A robot's forearm may roll 170° each way and must then be stopped by metal, with the drive pushing at its 180 N m peak. The fixed side is a reducer's flange, whose face is the datum: two of its M5 screws, 30° apart on a 132 mm circle, can be lengthened to hold a part, a Ø115 body rises inside them, and a wall of 79 mm radius stands outside. What has to be caught is a Ø13 screw head at 66 mm radius that hangs from a turning hub, between 16 and 24 mm above the flange, and sits exactly opposite the two screws at mid-range; the space is closed and dry, and 300 robots are built a year.

The head pushes with 180/0.066 = 2.7 kN. The stop may be just under 10 mm wide before it cuts into the 170°, so I make a tooth 8 mm wide on a broad foot. The roll then ends at about 171°.

The profile is cut by laser from 10 mm S355 plate, drilled and blackened. The foot is 48 mm long and 10 high. The tooth reaches 23 mm, which overlaps the head by 7 and clears the hub by 1. Below 15 mm it widens towards the foot. With the push right at its tip, the narrow part sees 2,700 × 8/(10 × 8²/6) = 203 MPa, under the steel's 355.

Two Ø5.5 holes, 34.2 mm apart, run down through the foot in the plane of the plate. The 10 mm thickness carries the screw heads and clears the Ø115 body by about 1 mm. Friction holds roughly 1.5 kN; beyond that the screws' shanks take the push.

CAD program (build123d, mm):

```python
"""Stop block, drawn lying down: its foot stands on the flange's face at y = 0, its tooth points to +Y, and z runs through the plate's thickness."""

import math
from typing import NamedTuple
from build123d import *

DRAFT = 2
PITCH = {3: 0.5, 4: 0.7, 5: 0.8, 6: 1, 8: 1.25, 10: 1.5, 12: 1.75}
TAP_DRILL = {3: 2.5, 4: 3.3, 5: 4.2, 6: 5, 8: 6.8, 10: 8.5, 12: 10.2}
CLEAR = {3: 3.4, 4: 4.5, 5: 5.5, 6: 6.6, 8: 9, 10: 11, 12: 13, 16: 18}
SINK = {3: 6.5, 4: 8, 5: 10, 6: 11, 8: 15, 10: 17, 12: 19}  # counterbores
DRILL_POINT = 140


class Seat(NamedTuple):
    """A milled face, pocket or bore. The floor's origin is its middle, and its z points out of the metal."""

    name: str
    floor: Plane
    size: float | tuple  # diameter, or (length, width, corner radius)
    depth: float
    cored: float = 0  # diameter of the hole that is there before
    lead: float = 0  # lead-in chamfer of a fit


class Holes(NamedTuple):
    """Holes in a face whose z points out of the metal. kind: "drill", "tap" or "ream", with " through" if they come out, or " to the floor" if they are reamed all the way."""

    name: str
    face: Plane
    at: list
    d: float
    depth: float
    kind: str = "drill through"
    sink: tuple = ()  # counterbore: diameter, and the height over the face from which it starts
    fine: float = 0  # pitch of a thread that isn't coarse
    point: float = DRILL_POINT

    @property
    def pitch(self):
        return self.fine or PITCH[self.d]


def polar(r, angle, centre=(0, 0)):
    return centre[0] + r * math.cos(math.radians(angle)), centre[1] + r * math.sin(math.radians(angle))


def ring(d, count, first=0, centre=(0, 0)):
    return [polar(d / 2, first + 360 * k / count, centre) for k in range(count)]


def grid(dx, dy, centre=(0, 0)):
    return [(centre[0] + a * dx / 2, centre[1] + b * dy / 2) for a, b in ((1, 1), (-1, 1), (-1, -1), (1, -1))]


def turned(profile, at=Plane.XY):
    """The solid of a half section [(radius, z), ...] about the plane's z."""
    points = [p for p, q in zip(profile, [profile[-1], *profile]) if p != q]
    return at * Solid.revolve(Face(Wire.make_polygon([(r, 0, z) for r, z in points])), 360, Axis.Z)


def hull(circles, z=0, inset=0):
    """The outline round circles (x, y, r) that follow each other against the clock."""
    ways = []
    for (x, y, r), (u, v, s) in zip(circles, [*circles[1:], circles[0]]):
        ways.append(math.degrees(math.atan2(v - y, u - x) - math.acos((r - s) / math.hypot(u - x, v - y))))
    arcs = [[(*polar(r - inset, a + (b - a) % 360 * t, (x, y)), z) for t in (0, 0.5, 1)] for (x, y, r), a, b in zip(circles, [ways[-1], *ways], ways)]
    return Wire([edge for arc, after in zip(arcs, [*arcs[1:], arcs[0]]) for edge in (Edge.make_three_point_arc(*arc), Edge.make_line(arc[2], after[0]))])


def corners(length, width, r, centre=(0, 0)):
    return [(x, y, r) for x, y in dict.fromkeys(grid(length - 2 * r, width - 2 * r, centre))]


def prism(circles, z0, z1, at=Plane.XY, draft=DRAFT, inset=0):
    """A boss or core with the outline of the circles at z0, that narrows toward z1."""
    if not draft:
        return at * Solid.extrude(Face(hull(circles, z0, inset)), (0, 0, z1 - z0))
    return at * Solid.make_loft([hull(circles, z0, inset), hull(circles, z1, inset + abs(z1 - z0) * math.tan(math.radians(draft)))], ruled=True)


def drilled(holes):
    """Drill diameter and depth of the full diameter."""
    through = holes.kind.endswith("through")
    if holes.kind.startswith("tap"):
        return holes.d - holes.fine if holes.fine else TAP_DRILL[holes.d], holes.depth + (0.5 if through else 2 * holes.pitch)
    if holes.kind.startswith("ream"):
        return holes.d - 0.2, holes.depth + (0.5 if through else 1.5)
    return holes.d, holes.depth + 0.5 * through


def cutters(feature):
    """The solids that a seat or a set of holes takes away."""
    if isinstance(feature, Seat):
        if isinstance(feature.size, tuple):
            return [feature.floor * prism(corners(*feature.size), 0, feature.depth, draft=0)]
        r, h, c = feature.size / 2, feature.depth, feature.lead
        return [turned([(0, 0), (r, 0), (r, h - c), (r + c, h), (0, h)], feature.floor)]
    r, (pilot, deep) = feature.d / 2, drilled(feature)
    tip = deep + pilot / 2 / math.tan(math.radians(feature.point / 2))
    mouth = [(0, feature.sink[1]), (feature.sink[0] / 2, feature.sink[1]), (feature.sink[0] / 2, 0)] if feature.sink else [(0, 0)]
    if feature.kind.endswith(("through", "floor")) or pilot == feature.d:
        end = [(r, -deep), (0, -tip)]
    else:
        end = [(r, -feature.depth), (pilot / 2, -feature.depth), (pilot / 2, -deep), (0, -tip)]
    one = turned([*mouth, (r, 0), *end])
    return [feature.face * Pos(x, y) * one for x, y in feature.at]


def machine(*features):
    """Cuts the seats and holes from the part that is being built."""
    add([solid for feature in features for solid in cutters(feature)], mode=Mode.SUBTRACT)


class Wave(NamedTuple):
    """Hollow strain wave unit with crossed roller bearing. The flange seats on z = 0 and the output looks to +z."""

    name: str
    ratio: int
    flange: tuple  # diameter, thickness
    circle: float
    screw: int
    spigot: tuple  # diameter, depth
    output: tuple  # diameter, height
    output_screws: tuple  # circle, count, thread
    shaft: tuple  # bore, diameter at the output, length
    input: tuple  # diameter, circle, thread
    grams: tuple  # housing, output, input


J4_UNIT = Wave("strain wave reducer, hollow unit 32, 50 to 1, 76 N m, bore 36, output spigot 97 x 4", 50, (147, 11), 132, 5, (115, 32.5), (97, 25), (72, 12, 5), (36, 44, 65.5), (54, 45, 4), (3060, 900, 400))
J4_FIRST = 22.5  # angle of its first screw
STOP_ANGLE, STOP_GAUGE, STOP_R = J4_FIRST + 45, *(J4_UNIT.circle * k for k in (math.sin(math.radians(15)), math.cos(math.radians(15)) / 2))  # the block lies under two of the unit's screws
STOP_FOOT, STOP_TOOTH, STOP_T = (48, 10), (8, 23, 15), 10  # length, height; width, height, height of its root; thickness
STOP_HOLES = Holes("screws", Plane((0, STOP_FOOT[1], STOP_T / 2), (1, 0, 0), (0, 1, 0)), ring(STOP_GAUGE, 2), CLEAR[5], STOP_FOOT[1])

(length, foot), (width, height, root) = STOP_FOOT, STOP_TOOTH
half = [(length / 2, 0), (length / 2, foot), (STOP_GAUGE / 2 - SINK[5] / 2 - 0.5, foot), (width / 2, root), (width / 2, height)]
with BuildPart() as block:
    with BuildSketch() as outline:
        Polygon(*half, *[(-x, y) for x, y in half[::-1]], align=None)
        fillet(outline.vertices(), 1)
    extrude(amount=STOP_T)
    machine(STOP_HOLES)

result = block.part
```
